- Purpose: a cap on two wooden brackets, to which a sprung basketball rim is bolted.
- Datum: the middle of the front top edge.
- Brackets: 18 mm thick, centred 35.3 mm either side. Their top edges lie 3 mm below the datum and end 13 mm behind it. Screws of 4.2 mm go down into them 50 and 170 mm behind the datum.
- Rim mount: a flat plate 90 mm wide on the front face, with M5 screws 25 mm either side at 30 mm down, and one in the middle at 67 mm down. Lock nuts go behind.
- Side plates are joined permanently inside both edges later.
- Load: 50 N down, 298 mm in front of the front face.
- A moving board passes about 16 mm above the top.
- Hands can touch it. One a year, indoors.

The rim's load arrives as a moment of 50 x 298 = 14.9 N m on the front face and must reach the tops of the brackets. One sheet with one bend does that: a top 94 x 192 mm and an end 78 mm high.

I take S235, 3 mm thick, laser cut and bent. At the bend the sheet alone would see 14,900 / 141 = 106 MPa, so it holds even before the side plates help.

The top is long so that the screws have a lever. The cap tips about the brackets' front ends, and the rear pair sits 157 mm behind them, so each of those screws pulls only about 50 N.

The inner face of the end stands 10 mm in front of the brackets, which leaves room for the lock nuts. All holes are 5.5 mm; over the 4.2 mm wood screws that takes up the scatter of the brackets. Tumbling breaks the cut edges before welding.

The part in CadQuery (millimetres):

```python
"""Nose. Top and end of the steel cap on the gussets, about its front top edge."""

import cadquery as cq

CHEEK_T, NOSE_T = 2, 3  # gauges
NOSE_BEND = 2 * NOSE_T  # all sheet is bent to an inside radius of one thickness
PLY = 18
CLEAR = {3: 3.4, 4: 4.5, 5: 5.5, 8: 8.2}  # clearance holes; the M8 screws are pivots
NOSE_TOP = -217
NOSE_LENGTH = 192
NOSE_HEIGHT = 78
NOSE_HALF = 47
NOSE_PLAY = 0.7
GUSSET_Y = NOSE_HALF - CHEEK_T - NOSE_PLAY - PLY / 2
NOSE_SCREWS = (50, 170)  # behind its end
RIM_SCREWS = [(-25, -247), (25, -247), (0, -284)]


nose = (
    cq.Workplane("XZ")
    .moveTo(-NOSE_LENGTH, 0)
    .lineTo(-NOSE_BEND, 0)
    .tangentArcPoint((0, -NOSE_BEND), relative=False)
    .lineTo(0, -NOSE_HEIGHT)
    .lineTo(-NOSE_T, -NOSE_HEIGHT)
    .lineTo(-NOSE_T, -NOSE_BEND)
    .tangentArcPoint((-NOSE_BEND, -NOSE_T), relative=False)
    .lineTo(-NOSE_LENGTH, -NOSE_T)
    .close()
    .extrude(NOSE_HALF, both=True)
    # gusset screws, through the top
    .copyWorkplane(cq.Workplane("XY"))
    .pushPoints([(-x, side * GUSSET_Y) for side in (-1, 1) for x in NOSE_SCREWS])
    .hole(CLEAR[5], NOSE_T)
    # rim screws, through the end
    .copyWorkplane(cq.Workplane("YZ"))
    .pushPoints([(y, z - NOSE_TOP) for y, z in RIM_SCREWS])
    .hole(CLEAR[5], NOSE_T)
)

result = nose
```
